- Upright behind the seam between a robot's side door and its end cover; it holds both, and the top cover.
- Datum: the post's middle plane (x, towards the cover), the robot's centre line (y, outward) and the floor (z), mm.
- Door and cover skins have their inner faces at y 282.5. The seam lies at x -3.5 to -2.
- M4 screws: door at x -11 and cover at x 11, each at z 57 and 250; top cover, underside z 274, at x 0, y 260.
- The floor plate's top is at z 33. M5 screws come up through it at x ±11, y 265.
- Before assembly, a reamer must pass along y at x 18, z 80 on some posts and x 14, z 210 on others. It cuts the seats of the robot's pivot pins, which go in before the post.
- Loads: covers, and people leaning on them. 800 a year.

A post welded in place would stand in the reamer's way, so this one is a separate piece that is screwed on afterwards from below.

It is a strip of 4.76 mm S235, cut by laser and bent twice into a tall C. The foot lies on the floor plate, the web backs both skins, and the top tab carries the top cover. One strip so serves three panels.

The width is 38, which leaves 8 from each screw's centre to the edge. The thickness gives an M4 thread nearly seven turns, so the panels come off and on without loose nuts behind them.

Foot and tab both turn inward, so nothing stands outside the skin line. The tab is longer, reaching in to y 250, because its screw sits at 260; the foot stops at 257. Inside bend radii are 5. Threads are cut in a jig, then all seven are plugged and the post is powder-coated: a coat of 0.06 to 0.1 on their flanks would keep the screws out.

The part in FreeCAD (millimetres):

```python
"""Door post. It stands across the pivots' axes, so it is screwed on once their seats are reamed and the pins are in."""

import FreeCAD as App
import Part
from FreeCAD import Vector

T_SKIN = 1.52
T_BRACKET = 4.76
T_BASE = 7.94
BOTH = (-1, 1)
HALF_W = 284
SHELL_TOP = 274
GROUND = 25
BASE_TOP = GROUND + T_BASE
POST_W = 38
POST_PITCH = 22
POST_ROWS = (57, 250)
POST_TAB_Y = 250
POST_SCREW_Y = 260
POST_FOOT_Y, FOOT_SCREW_Y = 257, 265
BRACKET_BEND = 5
UP, DOWN = Vector(0, 0, 1), Vector(0, 0, -1)


def drill(shape, places, d, depth, way):
    """Holes that go in along way from each place."""
    return shape.cut([Part.makeCylinder(d / 2, depth, p, way) for p in places])


def bend(shape, y, r):
    """Round the corners that run across the post at y."""
    edges = [e for e in shape.Edges if abs(e.CenterOfMass.x) < 0.01 and abs(e.CenterOfMass.y - y) < 0.01]
    return shape.makeFillet(r, edges)


POST_Y = HALF_W - T_SKIN
POST_HOLES = [Vector(s * POST_PITCH / 2, POST_Y, z) for s in BOTH for z in POST_ROWS]
POST_FOOT_HOLES = [Vector(s * POST_PITCH / 2, FOOT_SCREW_Y, BASE_TOP) for s in BOTH]

section = [
    (POST_FOOT_Y, BASE_TOP),
    (POST_Y, BASE_TOP),
    (POST_Y, SHELL_TOP),
    (POST_TAB_Y, SHELL_TOP),
    (POST_TAB_Y, SHELL_TOP - T_BRACKET),
    (POST_Y - T_BRACKET, SHELL_TOP - T_BRACKET),
    (POST_Y - T_BRACKET, BASE_TOP + T_BRACKET),
    (POST_FOOT_Y, BASE_TOP + T_BRACKET),
]
points = [Vector(-POST_W / 2, y, z) for y, z in section]
post = Part.Face(Part.makePolygon(points + points[:1])).extrude(Vector(POST_W, 0, 0))
post = bend(post, POST_Y, BRACKET_BEND + T_BRACKET)
post = bend(post, POST_Y - T_BRACKET, BRACKET_BEND)
post = drill(post, POST_HOLES, 4, T_BRACKET, Vector(0, -1, 0))
post = drill(post, [Vector(0, POST_SCREW_Y, SHELL_TOP)], 4, T_BRACKET, DOWN)
post = drill(post, POST_FOOT_HOLES, 5, T_BRACKET, UP)

result = post
Part.show(result)
```
